- End stop for a belt-driven carriage. Two side by side meet a flat steel plate at each end of travel.
- Sits in a plain blind hole, 5 mm across and 6.5 mm deep, in an aluminium block. It must go in by hand or with a light press and stay there without glue.
- The plate has to stop 7 mm from the block's face.
- The hole's centre is 5 mm above the rail, which the bumper mustn't touch.
- Worst case: a 5.5 kg carriage and tool sinking at 0.17 m/s, about 0.08 J for the pair. Full-speed crashes are not its job.
- Dry indoor air. 2,400 a year.

It has to be soft, tough and self-holding, and 2,400 a year justify a small mould, so it is moulded in TPU.

The head is 7 mm high, which sets the stop, and 9 mm across, which leaves 0.5 mm to the rail. Its front edge is rounded to 2.5 mm, so first contact is on a smaller face.

The stem is 5.2 mm at the head, in a 5 mm hole. Six crush ribs bring it to 5.6 mm, so it grips even in a hole at the large end of its tolerance. At 6 mm long it stops short of the hole's floor, and the head always seats on the block.

A 2.5 mm core runs up the stem and 3.5 mm into the head. It lets the stem squeeze as it goes in and avoids a thick lump that would sink. Stem and ribs have 0.6° of draft, head and core 1°. The mould parts under the head.

The model, in FreeCAD:

```python
"""Bumper."""

import FreeCAD as App
import Part
from FreeCAD import Vector
from math import cos, radians, sin, tan

LEAD_IN = 0.3
BUMPER_D = 9
BUMPER_L = 7
BUMPER_R = 2.5
BUMPER_DRAFT = 1
STEM_D = 5.2
STEM_L = 6
STEM_RIBS, STEM_RIB_AT, STEM_RIB_R, STEM_RIB_L = 6, 2.2, 0.6, 5 # crush ribs
STEM_DRAFT = 0.6
BUMPER_CORE_D, BUMPER_CORE_H = 2.5, 3.5

bumper = Part.makeCone(BUMPER_D / 2, BUMPER_D / 2 - BUMPER_L * tan(radians(BUMPER_DRAFT)), BUMPER_L)
top = [e for e in bumper.Edges if e.CenterOfMass.z > BUMPER_L - 0.01]
bumper = bumper.makeFillet(BUMPER_R, top)

stem = Part.makeCone(STEM_D / 2 - STEM_L * tan(radians(STEM_DRAFT)), STEM_D / 2, STEM_L, Vector(0, 0, -STEM_L))
tip = [e for e in stem.Edges if e.CenterOfMass.z < -STEM_L + 0.01]
stem = stem.makeChamfer(LEAD_IN, tip)

ribs = []
for i in range(STEM_RIBS):
    angle = radians(30 + i * 360 / STEM_RIBS)
    foot = Vector(STEM_RIB_AT * cos(angle), STEM_RIB_AT * sin(angle), -STEM_RIB_L)
    ribs.append(Part.makeCone(STEM_RIB_R - STEM_RIB_L * tan(radians(STEM_DRAFT)), STEM_RIB_R, STEM_RIB_L, foot))

bumper = bumper.multiFuse([stem] + ribs).removeSplitter()

core_l = STEM_L + BUMPER_CORE_H
core = Part.makeCone(BUMPER_CORE_D / 2, BUMPER_CORE_D / 2 - core_l * tan(radians(BUMPER_DRAFT)), core_l, Vector(0, 0, -STEM_L))

result = bumper.cut(core)
Part.show(result)
```
